- End fitting of a drone's arm, pushed by hand into a socket in the body.
- Datum: centre of the joint face; +x points along the arm.
- Socket: bore 60.1 mm, with its end wall at x = -75. It has an O-ring recess at its mouth. A 3 mm pin at x = -23, on the +y side, reaches in to 28.75 mm from the axis.
- Arm: a thin shell, 70 mm inside and 71 mm outside, that starts at x = 0.8.
- Latches above and below: M3 screws at x = 4.5 and 30, pull 150 N each.
- Electrical plug in the end face, seated at x = -63: body 26 × 13 mm, screws 36 mm apart. It meets its other half 8 mm from home; the arm must be keyed before that.
- Bending at the joint: 71 N m.
- Dust and showers.
- Quantity: 1,200 a year.

A plug that goes in by hand and yet carries 71 N m needs a close diameter, but only where it bears. I turn it from 6061-T6. It is 60 mm across near the shoulder and on a 3 mm land at the nose, and 59 mm between them. The short land can't wedge, and the nose tapers to 56 mm to find the bore.

With a 58 mm bore the section at the shoulder has 2,690 mm³, so bending gives 26 MPa.

A slot 3.1 mm wide takes the guide pin. Its mouth flares to 9 mm over the first 12 mm, so a twisted arm turns itself straight. The pin is past the flare 28 mm from home, well before the electrical halves meet.

On the arm's side a 69.7 mm sleeve fills the shell, with 0.15 mm a side for epoxy. Two inner rings, bored to 62 mm, give the latch screws their thread. Between them the wall is only 0.9 mm. A 0.8 mm collar sets the shell's end.

The model, in build123d:

```python
"""Arm spigot."""

from build123d import *

BOND = 0.2  # half of it is the gap a side round the electrical plug's body
LEAD_IN = 0.4
THICK = 3
WALL = 0.6  # of the body's shell; the guide pin's place follows from it
ROOT_D = 71
COLLAR = 0.8  # of socket and spigot: the shells butt on it
BAIL_D = 2
BAIL_REACH = 24
LATCH_HOLES = (8.5, -17)
KEEPER_HOLES = (-4.2, 14)
KEEPER_X = -9
LATCH_X = KEEPER_X + BAIL_REACH - BAIL_D
KEEPER_SCREWS_X = [KEEPER_X - x for x in KEEPER_HOLES]
LATCH_SCREWS_X = [LATCH_X - x for x in LATCH_HOLES]
PLUG_D = 60
PLUG_L = 63
PLUG_WALL = 1
NOSE_D, NOSE_L, NOSE_LAND = 56, 3.5, 3  # the land is too short to wedge
RELIEF_D, RELIEF_END = 59, -30
ARM_WALL, STUB_PLAY = 0.5, 0.3  # the arm's shell, and a sleeve's play in its shell, on the diameter. The arms bend at 20 to 33 Hz, under the rotors' 36 Hz in an empty hover; their shell takes 44 MPa at a rotor's full 139 N
SOCKET_LAND_D, SPIGOT_LAND_D = ROOT_D - 2 * WALL - STUB_PLAY, ROOT_D - 2 * ARM_WALL - STUB_PLAY
RING_W, SPIGOT_RING_BORE, SPIGOT_WEB = 6, 62, 2  # the rings take the latch screws
GUIDE_L = 6
GUIDE_X = KEEPER_SCREWS_X[1]
GUIDE_SLOT_W = 3.1
GUIDE_FLARE = (12, 9)
XT90 = (26, 13, 11, 4.5)
CONNECTOR_R = 3.2
CONNECTOR_EAR = 10


def connector_screws(size):
    return [(side * (size[0] + CONNECTOR_EAR) / 2, 0) for side in (1, -1)]


def connector_window(size, play):
    """Length, width and corner radius of the cut-out for a connector's body."""
    return size[0] + 2 * play, size[1] + 2 * play, CONNECTOR_R


SPIGOT_END = LATCH_SCREWS_X[1] + RING_W / 2
SPIGOT_RECESS = (LATCH_SCREWS_X[0] + RING_W / 2, LATCH_SCREWS_X[1] - RING_W / 2)  # between its two rings
SPIGOT_RECESS_D = SPIGOT_LAND_D - 1.8 * PLUG_WALL
SPIGOT_NOSE = [  # diameter, x; from the nose to the collar
    (NOSE_D, -PLUG_L), (PLUG_D, NOSE_L - PLUG_L), (PLUG_D, NOSE_L + NOSE_LAND - PLUG_L), (RELIEF_D, NOSE_L + NOSE_LAND + 1.5 - PLUG_L),
    (RELIEF_D, RELIEF_END), (PLUG_D, RELIEF_END + 1.5), (PLUG_D, 0), (ROOT_D, 0), (ROOT_D, COLLAR)]
SPIGOT_LAND = [(SPIGOT_LAND_D - 2 * LEAD_IN, SPIGOT_END), (SPIGOT_LAND_D, SPIGOT_END - LEAD_IN), (SPIGOT_LAND_D, COLLAR)]  # from the bonded end
SPIGOT_INSIDE = [
    (SPIGOT_RING_BORE, SPIGOT_END), (SPIGOT_RING_BORE, SPIGOT_WEB), (PLUG_D - 2 * PLUG_WALL, SPIGOT_WEB), (PLUG_D - 2 * PLUG_WALL, RELIEF_END + 3),
    (RELIEF_D - 1.8 * PLUG_WALL, RELIEF_END + 1.5), (RELIEF_D - 1.8 * PLUG_WALL, THICK - PLUG_L)]
GUIDE_Y = SOCKET_LAND_D / 2 - GUIDE_L  # the pin's tip
GUIDE_FLOOR = GUIDE_Y - 0.25
GUIDE_SLOT = [(-PLUG_L, GUIDE_FLARE[1] / 2), (GUIDE_FLARE[0] - PLUG_L, GUIDE_SLOT_W / 2)]

with BuildPart() as spigot:
    with BuildSketch():
        Polygon(*[(x, d / 2) for d, x in SPIGOT_NOSE + SPIGOT_LAND[::-1] + SPIGOT_INSIDE], (THICK - PLUG_L, 0), (-PLUG_L, 0), align=None)
        with Locations((SPIGOT_RECESS[0], 0)):
            Rectangle(SPIGOT_RECESS[1] - SPIGOT_RECESS[0], SPIGOT_RECESS_D / 2, align=Align.MIN, mode=Mode.SUBTRACT)
    revolve(axis=Axis.X)
    with BuildSketch(Plane.YZ.offset(-PLUG_L)):
        RectangleRounded(*connector_window(XT90, BOND / 2))
        with Locations(*connector_screws(XT90)):
            Circle(3 / 2)  # M3
    extrude(amount=THICK, mode=Mode.SUBTRACT)
    with Locations(*[(x, 0, 0) for x in LATCH_SCREWS_X]):
        Cylinder(3 / 2, ROOT_D, mode=Mode.SUBTRACT)  # M3
    with BuildSketch(Plane.XZ.offset(-GUIDE_FLOOR)):  # the guide pin's flared slot takes the arm's twist
        SlotCenterPoint((-PLUG_L, 0), (GUIDE_X + 1, 0), GUIDE_SLOT_W)
        Polygon(*[(x, -z) for x, z in GUIDE_SLOT], *GUIDE_SLOT[::-1], align=None)
    extrude(amount=-RING_W, mode=Mode.SUBTRACT)

result = spigot.part
```
